- Carries a disruptor on the side of a robot's elbow and swings with the forearm through 180°.
- Datum: the elbow shaft's axis and the flat face of its hub; x and y lie in that face.
- Hub: 74 mm across, with four M5 threads on a 31 mm radius, on the x and y axes. A screw head and washer, 30 mm across, stand 7.4 mm out of its middle.
- Disruptor post: ends in an M10 stud 13 mm long, at x 14, y 0, on the side away from the hub.
- Locating pin: 8 mm, pressed 14 mm deep, at x 28, y 27, same side.
- The disruptor's bracket has a 22 mm peg, which enters from +y at x −22, 16.5 mm from the hub face, 14 mm deep.
- Rain, mud, bare hands. 60 a year.

The peg sets the thickness. It is 22 mm across and centred 16.5 mm from the hub, so a 31 mm block keeps 5.5 mm of metal on one side of it and 3.5 on the other. In plan, 90 × 75 mm covers the post, the pin and all four screws.

I mill it from 6061 on both faces, then bore the peg's socket from the edge. On the hub side, a recess 32 mm across and 9 mm deep clears the shaft's washer and screw.

The four M5 heads sit in counterbores 11 mm deep, so the disruptor's foot lies on a clear face. 20 mm of metal remains under them. The post gets a 14 mm thread, and the pin a reamed hole 15 mm deep. A 16 mm thread would need a tap drill 20.5 mm deep, and its 2.6 mm point would break through into the recess, which lies 22 mm down, and open a way for rain to the shaft's screw. 14 mm still takes the 13 mm stud. It is cut with a bottoming tap, so that the drill can stop at 17 mm, which leaves 2.4 mm of metal under the point.

The outer rim has a 0.5 mm chamfer, which leaves a lip 1.25 mm wide beside the two counterbores on the y axis. A 1.5 mm chamfer would leave only 0.25 mm, which a knock would turn into a burr. Tumbling takes off the other sharp edges before anodising, since hands work here.

The part in CadQuery (millimetres):

```python
"""Disruptor mount. The hub's face lies at z = 81, and z points away from the hub."""

import cadquery as cq

MOUNT_EDGE = 0.5  # leaves a lip of 1.25 beside the counterbores
MOUNT, MOUNT_Y, MOUNT_BOLTS_R = (90, 75, 31), 81, 31
MOUNT_STUD, MOUNT_PIN = (14, 0), (28, 27)
PITCH = {3: 0.5, 4: 0.7, 5: 0.8, 6: 1, 8: 1.25, 10: 1.5, 12: 1.75}  # ISO 261
CLEAR = {3: 3.4, 4: 4.5, 5: 5.5, 6: 6.6, 8: 9, 10: 11, 12: 12.5}
CAP_HEAD = {3: 5.5, 4: 7, 5: 8.5, 6: 10, 8: 13, 10: 16}
LEAD_IN = 0.5
MOUNT_FACE = MOUNT_Y + MOUNT[2]

length, width, thickness = MOUNT
top = cq.Workplane("XY", origin=(0, 0, MOUNT_FACE))
side = cq.Workplane("ZX", origin=(0, width / 2, 0))

mount = (
    cq.Workplane("XY", origin=(0, 0, MOUNT_Y))
    .box(length, width, thickness, centered=(True, True, False))
    .edges("|Z")
    .fillet(3)
    .faces(">Z")
    .chamfer(MOUNT_EDGE)
)
mount = mount.cut(cq.Workplane("XY", origin=(0, 0, MOUNT_Y)).circle(32 / 2).extrude(9))
mount = (
    mount.copyWorkplane(top)
    .polarArray(MOUNT_BOLTS_R, 0, 360, 4)
    .cboreHole(CLEAR[5], CAP_HEAD[5] + 1, thickness - 20)
)

# bottoming tap, so that the drill's point stays clear of the recess
mount = mount.copyWorkplane(top).pushPoints([MOUNT_STUD]).hole(10, 14)
mount = mount.copyWorkplane(top).pushPoints([MOUNT_STUD]).hole(10 - PITCH[10], 14 + 2 * PITCH[10])

# reamed hole with a lead-in
mount = mount.copyWorkplane(top).pushPoints([MOUNT_PIN]).cskHole(8, 8 + 2 * LEAD_IN, 90, depth=15)

# socket for the disruptor's bracket
mount = (
    mount.copyWorkplane(side)
    .pushPoints([(MOUNT_Y + thickness / 2 + 1, -22)])
    .cskHole(22, 22 + 2 * LEAD_IN, 90, depth=14)
)

result = mount
```
